- Shields a small air valve on the side of a robot's gripper when the hand brushes a bin wall.
- Valve: top face 66 × 38 mm, fixed by two M3 screws at 12 mm to each side of its centre, which can hold the shield too.
- Standing out from one long side: two hose fittings, 9 mm, and two throttle screws, 14 mm. From one short side: two round ends, 14 mm.
- The throttles must stay adjustable with the shield on.
- Knock: 50 N spread along a short edge.
- Mass counts, as it rides on the arm.
- 400 a year.

The knocks come flat against the valve's top, so a plate that overhangs it is enough. I cut it by laser from 2 mm 5052-H32; there is nothing to bend.

At 86 × 46 mm it reaches 10 mm past the short sides and 4 mm past the long ones. The round ends are covered for most of their 14 mm. The throttles stand 10 mm clear of the edge, so a screwdriver still gets to them. The hose fittings are covered for only 4 of their 9 mm, which I accept for the same access.

With 50 N along a short edge, the overhang bends with 50 × 10 / 31 = 16 MPa. The valve's own two screws pass through 3.4 mm holes, so the guard needs no fixing of its own. Corners are rounded to 2 mm.

CAD program (build123d, mm):

```python
"""Valve guard."""

from build123d import *

def grid(xs, ys):
    return [(x, y) for x in xs for y in ys]


CLEARANCE = {2.5: 2.9, 3: 3.4, 4: 4.5, 5: 5.5, 6: 6.6, 8: 9}
GUARD = (86, 46, 2)
VALVE_SCREWS = grid((-12, 12), (0,))


def rounds(points, d):
    with Locations(*points):
        Circle(d / 2, mode=Mode.SUBTRACT)


with BuildPart() as guard:
    with BuildSketch():
        RectangleRounded(*GUARD[:2], 2)
        rounds(VALVE_SCREWS, CLEARANCE[3])
    extrude(amount=GUARD[2])

result = guard.part
```
